Please design the port body that holds a vacuum gauge on a mild steel housing. Heights run along the port's axis, from the housing's outer skin.

The housing is 3 mm thick with a 20.25 hole. The axis is 2° off square to the skin.

Inside the port, from below:
- gauge stem, 19.05 across, must stop at 12, with a 16 mm clear bore below it;
- O-ring, 18.5 × 2.5, squeezed onto the stem by a washer;
- washer, 28 across and 3 thick, whose underside must come to a hard stop at 24;
- clamp nut, M30 × 1.5, shank end at 27, underside of head at 40.

A hard pull on the spanner presses the washer down with 11 kN. Air pushes the stem inward with 29 N. The port must be leak-tight at 10⁻⁶ mbar. 60 a year, room temperature.

The stem bore, seal cone and thread must share one axis, so they are turned in one chucking. S235 bar welds directly to the housing.

A 20 mm spigot reaches 5 below the skin, through the sheet, so it can be welded on the vacuum side. The 22 mm foot starts 0.4 above the skin, because a 2° tilt takes up 0.38 at its edge.

The 19.4 stem bore ends on a ledge at 12, which stops air from pushing the stem in. Above, a 45° cone leaves a three-cornered space with 3.3 legs. Its inscribed circle is 1.93, so the stretched cord is squeezed about 22%.

The washer lands on a shoulder from 25.65 to 28 across: 11,000 N / 99 mm² = 111 MPa, under the yield of 215 for S235 bar this thick. A 3 mm relief ends the thread above that shoulder. The body is 43 across and 39 high, 1 short of the nut's head, so the washer seats first.

CAD program (FreeCAD, mm):

```python
"""Gauge boss."""

import FreeCAD as App
import Part
from FreeCAD import Vector

EDGE = 0.7
WELD_GAP = 0.2
BOSS_D, BOSS_FOOT_D, BOSS_FOOT, BOSS_WAIST, BOSS_H = 43, 22, 3, 21, 39
STEM_D = 19.05
GAUGE_BORE, STEM_BORE, STEM_STOP, BOSS_SPIGOT_D, BOSS_SPIGOT = 16, 19.4, 12, 20, 5
THREAD_D, PITCH, CORE_D, RELIEF = 30, 1.5, 28.4, 3
GLAND_Z = 24
GLAND_LEG = 3.3


def turned(section):
    """A round piece, from the (r, z) corners of its section."""
    points = [Vector(r, 0, z) for r, z in section]
    face = Part.Face(Part.makePolygon(points + points[:1]))
    return face.revolve(Vector(0, 0, 0), Vector(0, 0, 1), 360)


def gauge_boss_lines():
    """Outside from the spigot up, and bore from the mouth down. The cone wedges the seal onto the stem."""
    gland = STEM_D / 2 + GLAND_LEG
    outside = [(BOSS_SPIGOT_D / 2, -BOSS_SPIGOT), (BOSS_SPIGOT_D / 2, 2 * WELD_GAP), (BOSS_FOOT_D / 2, 2 * WELD_GAP), (BOSS_FOOT_D / 2, BOSS_FOOT),
               (BOSS_D / 2, BOSS_WAIST), (BOSS_D / 2, BOSS_H - EDGE), (BOSS_D / 2 - EDGE, BOSS_H)]
    bore = [(CORE_D / 2 + 1, BOSS_H), (CORE_D / 2, BOSS_H - 1), (CORE_D / 2, GLAND_Z), (gland, GLAND_Z), (STEM_BORE / 2, GLAND_Z - gland + STEM_BORE / 2),
            (STEM_BORE / 2, STEM_STOP), (GAUGE_BORE / 2, STEM_STOP), (GAUGE_BORE / 2, -BOSS_SPIGOT)]
    return outside, bore


outside, bore = gauge_boss_lines()
boss = turned(outside + bore)
# M30 x 1.5 and its relief
boss = boss.cut(Part.makeCylinder(THREAD_D / 2, BOSS_H, Vector(0, 0, GLAND_Z)))
boss = boss.cut(Part.makeCylinder(THREAD_D / 2 + PITCH / 6, RELIEF, Vector(0, 0, GLAND_Z)))

result = boss.removeSplitter()
Part.show(result)
```
